Under the circuit board of a potted solar inverter, component legs at up to 780 V peak end 2.2 mm above an earthed aluminium floor of 237 x 156 mm, and this part must insulate them from it at -40 to 85 °C, in 300,000 units a year. The grid gives 360 V of that; the transformers' secondary pins add 420 V, from 80 V at most on the panel side and 4 : 21 turns. Measured from the floor's centre (x right, y up), ten thermal pads of 27 x 12 mm must touch bare metal at (±84, -17.6), (±41, -17.6), (±84, 25), (±41, 25) and (±17, 42.5), and a lamp plug 6 mm across stands at (0, -38). Board posts 8 mm across rise at (±62.5, -7), (±62.5, 31), (0, -3.5), (0, 64.5), (±111, 0) and (±111, ±69), with a 10.2 mm earth post at (111, 41.4), while the panel terminals' legs stand at x = ±106, y = -52 to -39.

The part has to cover the floor wherever a live leg stands over it, and leave room for the pads and posts. Polyester film of 0.25 mm insulates far beyond 780 V and takes little of the 2.2 mm under the legs. It is die cut in one stroke.

- **Outline:** 210 x 154 mm, which passes inside the outer posts and the earth post. Between y = -62 and -7 it widens to 234 mm, because the panel terminals' legs at x = ±106 would otherwise stand over bare metal.
- **Windows:** ten of 28 x 13 mm, so each pad has 0.5 mm all round and lies on the floor itself.
- **Holes:** seven of 9 mm, for the six inner posts and the lamp plug.

The narrowest webs, between the inner posts and the windows beside them, are 3 mm, enough for the die and for handling. Corners are rounded so that tears don't start there.

CAD program (build123d, mm):

```python
"""Floor film."""

from build123d import *

FILM_T = 0.25
BOARD_W = 234
BOARD_H = 154
STAGE_X, STAGE_Y = (-84, -41, 41, 84), 12
PAIR_X = (STAGE_X[2] + STAGE_X[3]) / 2
FILTER_Y = 64.5
INNER_POSTS = [(s * PAIR_X, STAGE_Y + k * 19) for s in (-1, 1) for k in (-1, 1)] + [(0, -3.5), (0, FILTER_Y)]  # they press the board on the thermal pads
LIGHT = (0, -38)
SWITCH_Y = -17.6
DIODE_Y = 25
BRIDGE_Y = 42.5
BRIDGE_PITCH = 17
PAD_W = 27
PAD_H = 12
PADS = [(x, y) for x in STAGE_X for y in (SWITCH_Y, DIODE_Y)] + [(s * BRIDGE_PITCH, BRIDGE_Y) for s in (-1, 1)]


def rounded(corners):
    """An outline from (x, y, radius) corners."""
    with BuildSketch() as sketch:
        Polygon(*[(x, y) for x, y, _ in corners], align=None)
        for x, y, radius in corners:
            fillet(sketch.vertices().sort_by_distance((x, y))[0], radius)
    return sketch.sketch


def mirrored(half):
    return half + [(-x, y, radius) for x, y, radius in half[::-1]]


FILM_OUTLINE = mirrored([(105, -BOARD_H / 2, 3), (105, -62, 2), (BOARD_W / 2, -62, 2), (BOARD_W / 2, -7, 2), (105, -7, 2), (105, BOARD_H / 2, 3)])
FILM_WINDOW, FILM_HOLE, FILM_HOLES = (PAD_W + 1, PAD_H + 1, 1), 9, INNER_POSTS + [LIGHT]

with BuildPart() as part:
    with BuildSketch():
        add(rounded(FILM_OUTLINE))
        with Locations(*PADS):
            RectangleRounded(*FILM_WINDOW, mode=Mode.SUBTRACT)
        with Locations(*FILM_HOLES):
            Circle(FILM_HOLE / 2, mode=Mode.SUBTRACT)
    extrude(amount=FILM_T)

result = part.part
```
